- Centres a plastic tote on a robot's lifting plate as the plate rises under it.
- The tote has a pocket for each locator, 32 mm square and 12 mm deep. It may start 8 mm out of place in either direction and must slide home by its own weight.
- The locator stands on a 6 mm aluminium plate with one M4 thread at the centre.
- Round it lies a rubber mat, 1 mm thick, with a 31 mm square opening.
- Once home, it holds the tote when the robot brakes: 40 kg at 1.7 m/s², or 68 N.
- It is used at every pick-up, indoors.
- 3,000 a year, two on each robot.

The piece has two jobs, so it has two zones. The lower 6 mm are a 30 mm square that holds the tote with 1 mm of play on each side. Above it a pyramid narrows to 10 mm. A pocket wall is 16 mm from its centre and the pyramid's top edge 5, so an error of up to 11 mm is caught.

The slopes stand at 30 degrees. A tote that is out in one direction slides down them while friction stays under tan 30° = 0.58. One that is out in both follows the pyramid's corner edges, which slope at only 22 degrees, and its pocket bears on two faces at once, so friction must stay under about 0.38. Smooth plastic on clean aluminium, at 0.2 to 0.3, should meet that too, but with less to spare, and the rubber mat adds drag wherever a tilted tote leans on it. A loaded tote, set 8 mm out in both directions, must show that it slides home before the slope is settled. The whole is 11.8 mm high, 10.8 above the mat, so it never touches the pocket's roof.

It is milled from a 6061-T6 block; a 120 degree chamfer mill cuts the slopes with its flank. One M4 screw goes in from the top, and its 9 mm head sinks into the 10 mm flat. The mat's square opening keeps the locator from turning more than about 2 degrees.

CAD program (CadQuery, mm):

```python
"""Tote locator. A pyramid that finds a pocket in the tote's floor."""

import math
import cadquery as cq

LOCATOR_BASE = 30
LOCATOR_TOP = 10
LOCATOR_PLINTH = 6
LOCATOR_SLOPE = 30
CLEAR = {3: 3.4, 4: 4.5, 5: 5.5, 6: 6.6, 8: 9}
SUNK_HEAD = 2.24  # ISO 10642: the head's diameter over the thread's


def tan(degrees):
    return math.tan(math.radians(degrees))


LOCATOR_H = LOCATOR_PLINTH + (LOCATOR_BASE - LOCATOR_TOP) / 2 * tan(LOCATOR_SLOPE)

result = (
    cq.Workplane("XY")
    .box(LOCATOR_BASE, LOCATOR_BASE, LOCATOR_PLINTH, centered=(True, True, False))
    .faces(">Z")
    .workplane()
    .rect(LOCATOR_BASE, LOCATOR_BASE)
    .extrude(LOCATOR_H - LOCATOR_PLINTH, taper=90 - LOCATOR_SLOPE)
    .faces(">Z")
    .workplane()
    .cskHole(CLEAR[4], round(SUNK_HEAD * 4, 2), 90)
)
```
